Needed 400 times a year: the piston of a double-acting air cylinder, 125 mm bore, that pushes 6.75 kN and pulls 6.19 kN at 0.55 MPa. It travels 85 mm between two rubber stops 119 mm apart, each a ring of 52 to 76 mm diameter, and a 7 mm air hole in the cylinder wall is centred 0.5 mm behind the rear stopping plane; the 36 mm rod bears on its front face with a shoulder, continues as a 22 mm spigot for 8 mm, where an 18.5 × 2 mm O-ring seals it in the piston, and then as an M20 × 1.5 thread that ends 33 mm behind the shoulder. It carries a 7 × 1.5 mm guide band, a 5 × 4.5 mm magnet strip for the position switches, and a 125 × 113 × 6 mm seal.

Stops and stroke fix the length at 119 − 85 = 34 mm. Within it the lock nut must not touch the end cover, so a room 44 mm wide and 23 mm deep takes the 20 mm high nut and leaves space for a socket. The thread's tip stays 1 mm inside.

That leaves an 11 mm web at the rod. The push shears it with 6,750 / (π × 35.9 × 11) = 5.4 MPa and presses on the rod's shoulder with about 13 MPa, both easy for 6061.

The body is 124.4 mm across, and the guide band stands proud of it, so aluminium never rubs on the bore. The rear 3 mm is turned down to 116 mm: at rest the piston covers 3 mm of the 7 mm air hole, and this relief keeps that part open too.

Outside, three grooves and rod seat are turned in one chucking; the piece is then reversed for the nut's room.

CAD program (CadQuery, mm):

```python
"""Piston. z = 0 is its rear face, where the nut's room opens; the rod's shoulder bears on the front face, at z = 34."""

import cadquery as cq

EDGE = 0.5  # lead-in and edge break of turned pieces
BORE = 125
PISTON_T = 34
PISTON_D, PISTON_RELIEF_D, PISTON_RELIEF_L = BORE - 0.6, 116, 3
SPIGOT_D, PISTON_NUT_ROOM, PISTON_NUT_SUNK = 22, 44, 23
WEAR_T = 1.5
WEAR_GROOVE = (BORE - 2 * WEAR_T - 0.06, 5, 7)
MAGNET_GROOVE = (115, 15.5, 5)  # for the magnet strip that works the position switches
PISTON_SEAL_GROOVE = (113, 23, 7)


def groove(root, z, width, to):
    """The ring of a groove from its root diameter out to another diameter."""
    return cq.Workplane("XY", origin=(0, 0, z)).circle(to / 2).circle(root / 2).extrude(width)


relief = cq.Workplane("XY").circle(PISTON_RELIEF_D / 2).extrude(PISTON_RELIEF_L).faces("<Z").edges().chamfer(EDGE)
piston = (
    cq.Workplane("XY", origin=(0, 0, PISTON_RELIEF_L))
    .circle(PISTON_D / 2)
    .extrude(PISTON_T - PISTON_RELIEF_L)
    .edges("%CIRCLE")
    .chamfer(EDGE)
    .union(relief)
)

nut_room = cq.Workplane("XY").circle(PISTON_NUT_ROOM / 2).extrude(PISTON_NUT_SUNK)
spigot_hole = cq.Workplane("XY").circle(SPIGOT_D / 2).extrude(PISTON_T)
piston = piston.cut(nut_room).cut(spigot_hole)

inner = cq.selectors.RadiusNthSelector(0)
piston = piston.faces("<Z").edges(inner).chamfer(EDGE)
piston = piston.edges("%CIRCLE").edges(inner).edges("<Z").chamfer(EDGE)
piston = piston.faces(">Z").edges(inner).chamfer(1)

for ring in (WEAR_GROOVE, MAGNET_GROOVE, PISTON_SEAL_GROOVE):
    piston = piston.cut(groove(*ring, BORE))

result = piston
```
